- Carries the order data of one robot arm, to be read from above by service staff.
- Sits on the painted, flat top of the arm's connector box: 133 mm wide and 53 mm deep.
- A turning skirt passes 4 mm in front of that flat's front edge, so nothing may overhang there.
- The box is sealed, and must stay so.
- Cleanroom: wiped daily, no loose edges, nothing that sheds.
- No load. Needed: 300 a year.

A label on a sealed box shouldn't need holes in it, so this plate has none and is glued on. That also leaves no screw heads to collect dirt.

I cut it by laser from 0.8 mm aluminium 5052, which lies flat and stands hardly above the paint. A size of 98 × 36 mm gives room for several lines of print and leaves at least 7 mm of the flat free all round, well away from the moving skirt. The corners are rounded to 2 mm, so a cloth doesn't lift them. Tumbling takes off the burr, and polishing gives a face that wipes clean.

CAD program (build123d, mm):

```python
"""Order plate."""

import math
from functools import cache
from build123d import *

LEAD_IN = 0.5
PITCH = {3: 0.5, 4: 0.7, 5: 0.8, 6: 1, 8: 1.25, 12: 1}  # coarse threads, except the fine M12 x 1
PAD_CORNER = 6.5


def cut_section(cut):
    """Half the section of a round feature: (radius, height) from its top to its floor."""
    top, floor = cut.rise, -cut.depth
    if cut.kind == "ring":
        return [(cut.d[1] / 2, top), (cut.d[0] / 2, top), (cut.d[0] / 2, floor), (cut.d[1] / 2, floor)]
    r = cut.d / 2
    if cut.kind == "seat":
        return [(0, 0), (r + LEAD_IN, 0), (r, -LEAD_IN), (r, floor), (0, floor)]
    if cut.kind == "tap":
        core, end = (cut.d - PITCH[cut.d]) / 2, floor - 3 * PITCH[cut.d]
        return [(0, top), (r, top), (r, floor), (core, floor), (core, end), (0, end - core * math.tan(math.radians(20)))]
    return [(0, top), (r, top), (r, floor), (0, floor - 0.6 * r * (cut.kind == "dimple"))]


def machine(cuts):
    """Takes the features out of the part that is being built."""
    for cut in cuts:
        with Locations(cut.plane), Locations(*cut.spots):
            if cut.kind in ("face", "flat"):
                Box(*cut.d, cut.rise + 1, align=ON_PLANE, mode=Mode.SUBTRACT)
            elif cut.kind == "pad":
                add(block(*((-size / 2, size / 2) for size in cut.d), (0, cut.rise), PAD_CORNER), mode=Mode.SUBTRACT)
            else:
                add(revolved(tuple(cut_section(cut))), mode=Mode.SUBTRACT)


ON_PLANE = (Align.CENTER, Align.CENTER, Align.MIN)


def chamfered(profile):
    """A profile of (radius, z), where a third number is a chamfer at that corner."""
    points = []
    for before, (r, z, *size), after in zip([profile[-1], *profile], profile, [*profile[1:], profile[0]]):
        ways = [Vector(p[0] - r, p[1] - z).normalized() for p in (before, after)]
        points += [(r + way.X * size[0], z + way.Y * size[0]) for way in ways] if size else [(r, z)]
    return points


@cache
def revolved(profile):
    with BuildPart() as body:
        with BuildSketch(Plane.XZ):
            Polygon(*chamfered(profile), align=None)
        revolve(axis=Axis.Z)
    return body.part


def block(x, y, z, corner=0, along=Axis.Z):
    """A block between two values of each coordinate, with the edges along one axis rounded."""
    with BuildPart() as body:
        with Locations([(sum(x) / 2, sum(y) / 2, sum(z) / 2)]):
            Box(*(abs(b - a) for a, b in (x, y, z)))
        if corner:
            fillet(body.edges().filter_by(along) if along else body.edges(), corner)
    return body.part


LABEL_THICK = 0.8
ORDER_PLATE = (98, 36)


def label_flat(size):
    with BuildSketch() as sketch:
        RectangleRounded(*size, 2)
    return sketch.sketch


sketch = label_flat(ORDER_PLATE)
thickness = LABEL_THICK
cuts = ()

with BuildPart() as piece:
    extrude(sketch, thickness)
    machine(cuts)

result = piece.part
```
